Five disc-shaped rovers stand on edge in an aluminium bucket and must slide out freely when thrown. This guide keeps them upright along one side. Datum: middle of the bucket floor; x across the row, y toward this guide, z up.

- Rings 80 mm in diameter and 10 mm thick, at x = 0, ±24 and ±48, centred at y −3, z 41.5. They rest on other parts, not on this one. An acetal comb with deeper slots, but slots and tabs at the same x, stands at y −25.5, and the rings can shift 0.3 mm sideways with both.
- Beside this guide, solar cells cover the ring faces above z = 24 and must not be touched.
- Floor 0.5 mm thick, with slots at y 25.5, 3.2 mm wide: 8.2 mm long at x = ±12, 9.8 mm at ±58.
- End plates: inner faces at x = ±68.7, 0.5 mm thick, with slots 3.2 × 8.2 mm centred at z 10.
- Under each ring a 3 mm thick toe, 5 mm high, passes beneath the guide and must be kept from backing out. Behind the guide, at y 27.1, it steps up to 7 mm.
- Sideways load 6 N per ring; temperature range 120 K.
- Needed: two a year.

Acetal slides on aluminium without grease, and a flat comb can be laser cut from 3 mm sheet.

The five slots are 10.4 mm wide, which leaves 0.2 mm beside each ring face. Above z = 20 they flare by 1.5 mm a side, away from the cells. Their bottoms lie at z = 11, 1 mm below the rim, so the rings never rest here.

Tabs in the floor and end plates locate the comb without screws. Acetal outgrows the bucket by 67.9·87·10⁻⁶·120 = 0.7 mm at each end, so the body stops 0.8 mm short of the end plates. The middle tabs locate it and the outer ones slide. The outermost ring slots move 48·87·10⁻⁶·120 = 0.5 mm; the comb opposite moves alike, so beyond their 0.2 mm gap the rings need only shift 0.3 mm.

Notches 5.3 mm high stand over the toes, and the comb above them bars the way of the steps behind. They widen toward the ends for the same growth. Notches only 5 mm high would leave no gap over the 5 mm toes: one cut slightly too high would lift the comb, whose end tabs have only 0.1 mm of play. The gap is 0.3 mm, and the 7 mm steps still overlap the comb by 1.7 mm.

Slots 7 mm wide lighten the posts and leave legs of 3.3 mm. At 6 N, 9 mm above the slot bottom, one leg alone sees 54/5.4 = 10 MPa.

The part in CadQuery (millimetres):

```python
"""Upper guide, drawn lying flat: x as in the brief, y up from the bucket's floor (the brief's z).
Its thickness runs along z, from the face at the brief's y = 27 to the one at y = 24."""

import math
import cadquery as cq

SHEET_T = 0.5
BUCKET_Y = 100
BUCKET_FLOOR_Z = 30
BUCKET_X = 69.2
GUIDE_T, GUIDE_Y, GUIDE_H, GUIDE_CHEEK_H, GUIDE_FLARE, GUIDE_PLAY = 3, 25.5, 30, 20, 1.5, 0.2
GUIDE_TAB_W, GUIDE_TAB_Z, GUIDE_TAB_OUT, GUIDE_GROWTH = 8, 40, 0.6, 0.8  # each end grows 0.7 against the bucket in 120 K
GUIDE_TABS = {-58: GUIDE_GROWTH, -12: 0, 12: 0, 58: GUIDE_GROWTH}  # x, and how far the tab may slide each way
ROVER_PLAY, GUIDE_RELIEF = 0.2, 1  # from the ring's faces to the guides' cheeks, and from its rim down to the upper guide
RAMP_T = 3
RAMP_TOE, TOE_PLAY = 5, 0.3  # the toes' height, and the gap over them
ROVERS, ROVER_PITCH, ROVER_Y, ROVER_Z = 5, 24, 97, 71.5
RING_D = 80
RING_T = 10
ROVER_XS = [(k - (ROVERS - 1) / 2) * ROVER_PITCH for k in range(ROVERS)]

side = 1

length, width = 2 * (BUCKET_X - SHEET_T - GUIDE_GROWTH), RING_T + 2 * ROVER_PLAY
reach = GUIDE_Y - GUIDE_T / 2 - side * (ROVER_Y - BUCKET_Y)
bottom = ROVER_Z - BUCKET_FLOOR_Z - math.sqrt((RING_D / 2) ** 2 - reach ** 2) - GUIDE_RELIEF * (side > 0)
half = [(width / 2, bottom), (width / 2, GUIDE_CHEEK_H), (width / 2 + GUIDE_FLARE, GUIDE_H)]

comb = cq.Workplane("XY").box(length, GUIDE_H, GUIDE_T, centered=(True, False, False))
comb = comb.union(
    cq.Workplane("XY")
    .pushPoints([(x, 0) for x in GUIDE_TABS])
    .rect(GUIDE_TAB_W, 2 * (SHEET_T + GUIDE_TAB_OUT))
    .extrude(GUIDE_T)
)
comb = comb.union(
    cq.Workplane("XY")
    .center(0, GUIDE_TAB_Z - BUCKET_FLOOR_Z)
    .rect(2 * (BUCKET_X + GUIDE_TAB_OUT), GUIDE_TAB_W)
    .extrude(GUIDE_T)
)
for x in ROVER_XS:
    gap = half + [(-a, b) for a, b in half[::-1]]
    comb = comb.cut(cq.Workplane("XY").center(x, 0).polyline(gap).close().extrude(GUIDE_T))
    if side > 0:  # notches over the toes
        comb = comb.cut(
            cq.Workplane("XY")
            .center(x, 0)
            .rect(RAMP_T + GUIDE_PLAY + 2 * GUIDE_GROWTH * abs(x) / BUCKET_X, 2 * (RAMP_TOE + TOE_PLAY))
            .extrude(GUIDE_T)
        )
comb = comb.cut(
    cq.Workplane("XY")
    .center(0, GUIDE_H / 2)
    .rarray(ROVER_PITCH, 1, ROVERS + 1, 1)
    .slot2D(GUIDE_H - 8, 7, 90)
    .extrude(GUIDE_T)
)

result = comb
```
